Design the body that holds a small ring motor behind a flat gear in a robot's wrist. All heights are from the gear's mounting face, minus being away from the gear.

- Gear case: 80 mm across, with a centring recess 65 mm wide and 2 mm deep, an O-ring just outside it, eight M3 screws on 74 mm and a 3 mm pin on the same circle. Seen from the gear and counter-clockwise from the motor's leads, the pin stands at 11.25° and the first screw at 22.5°. The screws pass through your part into the arm's casting.
- Casting: centres you in a 62 mm bore, starting at -5.
- Motor winding: 50 mm across, from -10 to -26, glued in. Its rotor runs inside with a 0.5 mm gap.
- Front bearing: 26 mm across, -2 to -7. Shaft seal in front of it: 23 mm across, -1.5 to +1.5.
- Rear shield: enters the 50 mm bore, seats at -30, and takes four M2.5 screws on 55 mm. The motor's leads leave there, 26 mm off centre, midway between two of these screws.

The winding must shed its heat into the casting. Peak torque at the gear is 37 N m. 600 a year.

The 0.5 mm air gap decides how this is made: winding bore, bearing seat and the casting's pilot must share one centre. I turn all three from behind in one chucking, from 6061-T6, which also carries the winding's heat to the casting. The gear's spigot faces the chuck and comes second, with the body held in soft jaws bored to suit; it may run out by 0.02 mm at most against the bearing seat.

A flange of 80 mm, 5 mm thick, is clamped between gear case and casting. The eight M3 screws and the pin pass through it. The screws have play in their holes, so the 37 N m goes through the flange by friction: 1,000 N at a radius of 37 mm, for which each screw must clamp with 0.83 kN at a friction of 0.15. A tightened M3 gives over 2 kN. In front a spigot of 64.96 mm, 1.5 mm high, centres the gear in its recess, and the flat beside it closes the O-ring.

Behind the flange the body is 61.96 mm across, for the casting's bore, and ends at -30. With the 50 mm winding bore that leaves a 6 mm wall, enough for the M2.5 threads. A shoulder 1 mm wide at -10 stops the winding. The front wall holds the bearing, 0.01 mm tight, and the seal's 23 mm bore before it is the bearing's shoulder. A 6 mm hole from the rear, cutting into the bore, lets the leads out.

The part in CadQuery (millimetres):

```python
"""Wrist motor sleeve."""

import math
import cadquery as cq

PLAY = 0.04
GRIP = 0.02
LEAD_IN = 0.5
PITCH = {2.5: 0.45, 3: 0.5, 4: 0.7, 5: 0.8, 6: 1.0, 8: 1.25, 10: 1.5}
CLEAR = {2.5: 2.9, 3: 3.4, 4: 4.5, 5: 5.5, 6: 6.6, 8: 9}
FLAT_D, FLAT_BOSS = 80, 62
FIXING_CIRCLE, FIXING_COUNT, FIXING_M = 74, 8, 3  # a circle of screws
DOWEL_D = 3
SLEEVE_FLANGE, SLEEVE_END, SLEEVE_SPIGOT, SHIELD_END = 5, 30, 65, 37
STATOR_D = 50
MOTOR_FROM = 10
MOTOR_TO = 26
BEARING_D, BEARING_WIDTH, BEARING_PLACE = 26, 5, 7
INPUT_SEAL_D = 23
SHIELD_CIRCLE, SHIELD_COUNT, SHIELD_M, SHIELD_LENGTH = 55, 4, 2.5, 12  # a circle of screws
MOTOR_LEAD = (26, 0)
GROMMET_D = 6


def spin(profile):
    """Revolves a profile of (radius, height) about Z."""
    return cq.Workplane("XZ").polyline(profile).close().revolve(360, (0, 0, 0), (0, 1, 0))


def polar(radius, angle):
    return radius * math.cos(math.radians(angle)), radius * math.sin(math.radians(angle))


def around(circle, count):
    return [polar(circle / 2, (180 + 360 * k) / count) for k in range(count)]


def tapped(m, screw_depth):
    """A blind thread, upwards from the origin, for a screw that goes in so far."""
    thread = math.ceil(2 * (screw_depth + 1.6 * PITCH[m])) / 2
    depth = math.ceil(2 * (thread + 2 * PITCH[m])) / 2
    r = round(m - PITCH[m], 2) / 2
    return spin([(0, 0), (m / 2, 0), (m / 2, thread), (r, thread), (r, depth), (0, depth + 0.6 * r)])


SLEEVE_R, BEARING_SEAT, BEARING_SHOULDER = (FLAT_BOSS - PLAY) / 2, (BEARING_D - GRIP / 2) / 2, INPUT_SEAL_D / 2
SLEEVE_PROFILE = [(BEARING_SHOULDER + 0.3, 1.5), (BEARING_SHOULDER, 1.2), (BEARING_SHOULDER, BEARING_WIDTH - BEARING_PLACE),
                  (BEARING_SEAT, BEARING_WIDTH - BEARING_PLACE), (BEARING_SEAT, -BEARING_PLACE),
                  (BEARING_SEAT + LEAD_IN, -BEARING_PLACE - LEAD_IN), (STATOR_D / 2 - 1, -BEARING_PLACE - LEAD_IN),
                  (STATOR_D / 2 - 1, -MOTOR_FROM), (STATOR_D / 2, -MOTOR_FROM), (STATOR_D / 2, LEAD_IN - SLEEVE_END),
                  (STATOR_D / 2 + LEAD_IN, -SLEEVE_END), (SLEEVE_R - LEAD_IN, -SLEEVE_END), (SLEEVE_R, LEAD_IN - SLEEVE_END),
                  (SLEEVE_R, -SLEEVE_FLANGE), (FLAT_D / 2, -SLEEVE_FLANGE), (FLAT_D / 2, 0),
                  ((SLEEVE_SPIGOT - PLAY) / 2, 0), ((SLEEVE_SPIGOT - PLAY) / 2, 1.2), ((SLEEVE_SPIGOT - PLAY) / 2 - 0.3, 1.5)]

sleeve = spin(SLEEVE_PROFILE)

# shield
shield_thread = tapped(SHIELD_M, SHIELD_LENGTH - SHIELD_END + SLEEVE_END)
for x, y in around(SHIELD_CIRCLE, SHIELD_COUNT):
    sleeve = sleeve.cut(shield_thread.translate((x, y, -SLEEVE_END)))

# reducer
sleeve = sleeve.cut(
    cq.Workplane("XY")
    .pushPoints(around(FIXING_CIRCLE, FIXING_COUNT))
    .circle(CLEAR[FIXING_M] / 2)
    .extrude(-SLEEVE_FLANGE)
)

# dowel
sleeve = sleeve.cut(
    cq.Workplane("XY")
    .pushPoints([polar(FIXING_CIRCLE / 2, 90 / FIXING_COUNT)])
    .circle((DOWEL_D + GRIP) / 2)
    .extrude(-SLEEVE_FLANGE)
)

# motor cable
sleeve = sleeve.cut(
    cq.Workplane("XY", origin=(0, 0, -SLEEVE_END))
    .pushPoints([MOTOR_LEAD])
    .circle(GROMMET_D / 2)
    .extrude(SLEEVE_END - MOTOR_TO)
)

result = sleeve
```
